Design the fixed half of a hand-folded arm hinge for a spraying drone. Datum is the vertical hinge pin, 8 mm, with the arm pointing outward. The arm's end is a 42 mm round knuckle, flattened top and bottom, that swings 106° out to one side and carries a 15 x 1.5 mm friction washer on each flat. A hand-turned sleeve closes over the root's end with a cone, 51.9 mm across at 29 mm from the pin and 49 mm at 54 mm, and must squeeze root and knuckle together. A 28 mm wide wedge on the knuckle completes that cone on the fold side, from 35 to 54 mm. The root sits between two nylon shells 52 mm apart, each with M5 screws 14 and 68 mm inward of the pin and 19 mm behind it. Cables with a 24 mm grommet enter from behind, 45 mm inward. Thrust lifts the arm with 132 N, 672 mm from the pin, in rain and spray. Yearly need: 40,000.

The knuckle needs a channel that is open on the fold side and the same along its whole length, which is an extrusion. I take 6061-T6, cut to 134 mm, with the channel finished by a form cutter, the cone turned and the holes drilled; the pin hole is reamed.

- **Channel:** 21.1 mm radius at the back, so the 42 mm knuckle beds against it, with flat cheeks where the friction washers bear. As extruded, this 42.2 mm gap would vary by about ±0.3 mm, and the knuckle has only 0.1 mm a side; so the die leaves 0.5 mm on the back and cheeks, which is milled off.
- **Outside:** rectangular, 52 mm high to meet both shells. The thick corners between round channel and square back hold M5 threads 10.2 mm deep.
- **Cone:** it leaves about 3.4 mm of wall at its end round the back, but only 1.9 mm at the inner corners of the flat cheeks and 1.2 mm at the edges of the lips. As the section is open on one side, it can close on the knuckle when the sleeve squeezes it.

The hinge moment is 132 N × 0.672 m = 89 N·m. About the inner screws the lever is 672 + 68 = 740 mm, so over the 54 mm between screws the outer ones take 132 N × 740 / 54 = 1.8 kN, shared by the shell faces and the threads.

CAD program (CadQuery, mm):

```python
"""Side root."""

import math
import cadquery as cq

ROOT_HALF, ROOT_LIP, ROOT_SEAT, ROOT_CORNER = 26, 10, 21.1, 4
ROOT_START, SPIGOT_START, SPIGOT_END, SPIGOT_D = -80, 29, 54, (51.9, 49)
ROOT_SCREW_OFF = 19
SIDE_SCREWS = (-14, -68)
WINDOW_S = -45
WINDOW_D = 24
PIN_D = 8
DRAG_WASHER = (15, 1.5, 8.2)
PITCH = {3: 0.5, 4: 0.7, 5: 0.8, 6: 1}


def drill(at, along, d, depth, tap=0):
    """Drilled holes with their points; a thread is plain at its major diameter."""
    core = d - PITCH[d] if tap else d
    profile = [(0, 0), (d / 2, 0), *([(d / 2, tap), (core / 2, tap)] if tap else []), (core / 2, depth), (0, depth + 0.3 * core)]
    cutter = cq.Workplane("XZ").polyline(profile).close().revolve(360, (0, 0, 0), (0, 1, 0))
    return cutter.val().moved(cq.Location(cq.Plane(origin=at, normal=along)))


def spigot_r(s):
    return (SPIGOT_D[0] + (SPIGOT_D[1] - SPIGOT_D[0]) * (s - SPIGOT_START) / (SPIGOT_END - SPIGOT_START)) / 2


length = SPIGOT_END - ROOT_START
section = cq.Workplane("YZ", origin=(ROOT_START, 0, 0))

part = (
    section.center((ROOT_LIP - ROOT_HALF) / 2, 0)
    .rect(ROOT_HALF + ROOT_LIP, 2 * ROOT_HALF)
    .extrude(length)
    .edges("|X and <Y")
    .fillet(ROOT_CORNER)
)

# flat where a drag washer bears
flat_end = -DRAG_WASHER[0] / 2 - 0.5
cheek = [(ROOT_LIP, ROOT_SEAT), (flat_end, ROOT_SEAT), (-DRAG_WASHER[0] / 2 - 3, ROOT_SEAT - 4)]
channel = (
    cq.Workplane("YZ", origin=(ROOT_START, 0, 0))
    .polyline([*cheek, *((x, -y) for x, y in reversed(cheek))])
    .close()
    .extrude(length)
)

# round seat below the flats
seat_y = math.sqrt(ROOT_SEAT**2 - flat_end**2)
seat = (
    cq.Workplane("YZ", origin=(ROOT_START, 0, 0))
    .moveTo(flat_end, seat_y)
    .threePointArc((-ROOT_SEAT, 0), (flat_end, -seat_y))
    .close()
    .extrude(length)
)
part = part.cut(channel).cut(seat)

SPIGOT = [(spigot_r(SPIGOT_END) - 0.5, SPIGOT_END), (spigot_r(SPIGOT_END - 1), SPIGOT_END - 1), (spigot_r(SPIGOT_START), SPIGOT_START)]
part = part.cut(
    cq.Workplane("XY")
    .polyline([*((s, r) for r, s in SPIGOT), (SPIGOT_START, 40), (SPIGOT_END, 40)])
    .close()
    .revolve(360, (0, 0, 0), (1, 0, 0))
)

for s in SIDE_SCREWS:
    for k in (1, -1):
        part = part.cut(cq.Workplane(obj=drill((s, -ROOT_SCREW_OFF, k * ROOT_HALF), (0, 0, -k), 5, 11.5, 10.2)))
part = part.cut(cq.Workplane(obj=drill((WINDOW_S, -ROOT_HALF, 0), (0, 1, 0), WINDOW_D, 10)))
part = part.cut(cq.Workplane(obj=drill((0, 0, ROOT_HALF), (0, 0, -1), PIN_D, 2 * ROOT_HALF + 2)))

result = part
```
